Closing the underside of a 20 x 40.5 mm servo case, this part also draws heat from six transistors and keeps dust out. Taking the middle of its underside as the origin, the case meets it at z = 4.4 mm and sends a lip down to z = 3.6, with round ends of 9.12 mm radius about y = ±10.25 and, at the +y end, a gap 6.5 mm wide that the foot of the lead's rubber grommet fills; a control board of the same form, 8.1 mm in radius, lies from z = 2.6 to 3.6, and its transistors, 0.8 and 1 mm high, hang over a 14 x 12 x 1.25 mm silicone pad centred on y = -6. Two M1.6 cap screws at (±6.1, 3.1) hold the board from below, with heads 3 mm across and 1.6 high. Four M2 cap screws at (±7.6, ±17.85) have heads 3.8 mm across and 2 high that mustn't stand out below, a 0.6 mm cord seals the lip and 0.5 mm O-rings the screws, and the yearly need is 1,500.

The transistors' heat decides for aluminium. At 1,500 a year, milling from 6061-T6 bar needs no casting tool.

The inside goes down in three steps, each with round ends:

- **Seal seat**, 9.15 mm in radius, at z = 3.15. It leaves 0.45 mm under the lip, which squeezes the 0.6 cord by a quarter.
- **Board room**, 8.45 in radius, down to z = 2.3. It clears the board by 0.35 at the edge and 0.3 below, so the lid touches it only through the pad.
- **Well**, 7.75 in radius, with a floor 0.8 thick. The gap to the transistors is 1.0 and 0.8 mm, so the pad is squeezed by 20% and by 36%. The heads of the board's screws reach down to z = 1.0 and clear the floor by 0.2 and the well's side by 0.15.

The screw heads seat 2.2 mm above the underside, 0.2 more than their height. Above each, a recess 0.4 high squeezes the O-ring by 20%. The price is a wall of only 0.4 mm outside the heads.

CAD program (build123d, mm):

```python
"""Bottom lid."""

from build123d import *

LENGTH, WIDTH, CORNER_R = 40.5, 20, 1
LID_TOP = 4.4
EDGE_BREAK = 0.2
OUTPUT_Y = LENGTH / 2 - WIDTH / 2
RELIEF_H = 0.6
M2_CLEAR = 2.2
CASE_SCREW_X = 7.6
CASE_SCREW_Y = 17.85
CASE_HEAD_D, CASE_HEAD_Z = 4, 2.2
CASE_SCREWS = [(sx * CASE_SCREW_X, sy * CASE_SCREW_Y) for sy in (1, -1) for sx in (1, -1)]
LID_GLAND_H = 0.45
SCREW_GLAND_D, SCREW_GLAND_H = 3.2, 0.4
LIP_Z, MOUTH_R, BOARD_ROOM_R, WELL_R, WELL_Z, FLOOR_Z = 3.6, 9.15, 8.45, 7.75, 2.3, 0.8
STANDING = (Align.CENTER, Align.CENTER, Align.MIN)


def level(z):
    return Plane.XY.offset(z)


def stadium(r):
    """Round ends of radius r about y = OUTPUT_Y and y = -OUTPUT_Y."""
    with BuildSketch() as outline:
        SlotCenterToCenter(2 * OUTPUT_Y, 2 * r, rotation=90)
    return outline.sketch


def relief_outline():
    """The four corner reliefs under the lid."""
    with BuildSketch() as outline:
        with GridLocations(2 * CASE_SCREW_X - CASE_HEAD_D + WIDTH / 2, 2 * CASE_SCREW_Y - CASE_HEAD_D + WIDTH / 2, 2, 2):
            RectangleRounded(WIDTH / 2, WIDTH / 2, CASE_HEAD_D / 2)
    return outline.sketch


with BuildPart() as lid:
    with BuildSketch():
        RectangleRounded(WIDTH, LENGTH, CORNER_R)
    extrude(amount=LID_TOP)
    chamfer(lid.edges().filter_by(Plane.XY), EDGE_BREAK)
    extrude(relief_outline(), amount=RELIEF_H, mode=Mode.SUBTRACT)
    # three steps: the seal's seat, the board's room, and the well under the board
    for r, z in ((MOUTH_R, LIP_Z - LID_GLAND_H), (BOARD_ROOM_R, WELL_Z), (WELL_R, FLOOR_Z)):
        with BuildSketch(level(z)):
            add(stadium(r))
        extrude(amount=LID_TOP - z, mode=Mode.SUBTRACT)
    chamfer(lid.faces().sort_by(Axis.Z)[-1].inner_wires()[0].edges(), EDGE_BREAK)
    with Locations(CASE_SCREWS):
        for d, z in ((CASE_HEAD_D, CASE_HEAD_Z), (SCREW_GLAND_D, CASE_HEAD_Z + SCREW_GLAND_H), (M2_CLEAR, LID_TOP)):
            Cylinder(d / 2, z, align=STANDING, mode=Mode.SUBTRACT)

result = lid.part
```
